- Leads water from the top of a cabinet into the tank below, and takes the screw cap.
- Datum: top of the tank lid (304, 1.2 mm), at the centre of a 34 mm hole; z up.
- Cabinet top: underside at z 60.6, with a 43 mm hole on the same axis. A soft ring, 43 by 54 and 3 mm thick, must be squeezed to 2 mm between this part and that underside, so that spills stay out.
- Cap: M36x2 male thread reaching 14 mm down from its seat. The seat is 40 mm across, passes through the cabinet's hole and lands on this part.
- A service hatch lifts out 39 mm behind the axis.
- Water with glycol; hand torque on the cap.
- 400 a year.

The lid is stainless, and the joint to it must be watertight and carry the cap's torque, so I weld on a neck of 304. It is turned from hollow bar, which saves drilling out most of the metal.

Its height is 60.6 − 2 = 58.6 mm, which squeezes the ring from 3 to 2. The bore is 34, the same as the lid's hole, so there is no ledge to hold dirt.

The outside is 42 mm. That leaves 4 mm of wall at the weld and 3 mm behind the M36 thread. The thread's bore goes 16 mm deep, 2 more than the cap reaches, so the cap stops on its seat and not in the thread.

At the top a flange 54 across and 3 thick backs the whole ring, and its inner part is the cap's seat. Its 27 mm radius leaves 12 mm to the hatch. After welding, the neck is passivated with the lid.

CAD program (FreeCAD, mm):

```python
"""Fill neck."""

import FreeCAD as App
import Part
from FreeCAD import Vector

TOP = 525
T = 1.2
RIM_Z = 460
SQUEEZED = 2
LID_Z = RIM_Z + SQUEEZED
LID_TOP = LID_Z + T
NECK_D = 42
NECK_BORE = 34
NECK_H = TOP - T - SQUEEZED - LID_TOP
NECK_THREAD = 36
NECK_DEPTH = 14
NECK_FLANGE = (54, NECK_H - 3)


def ring(bore, d, start, end):
    base = Vector(0, 0, start)
    outer = Part.makeCylinder(d / 2, end - start, base)
    return outer.cut(Part.makeCylinder(bore / 2, end - start, base))


neck = ring(NECK_BORE, NECK_D, 0, NECK_H)
neck = neck.fuse(ring(NECK_BORE, *NECK_FLANGE, NECK_H)).removeSplitter()
thread_depth = NECK_DEPTH + 2
neck = neck.cut(
    Part.makeCylinder(NECK_THREAD / 2, thread_depth, Vector(0, 0, NECK_H - thread_depth))
).removeSplitter()

result = neck
Part.show(result)
```
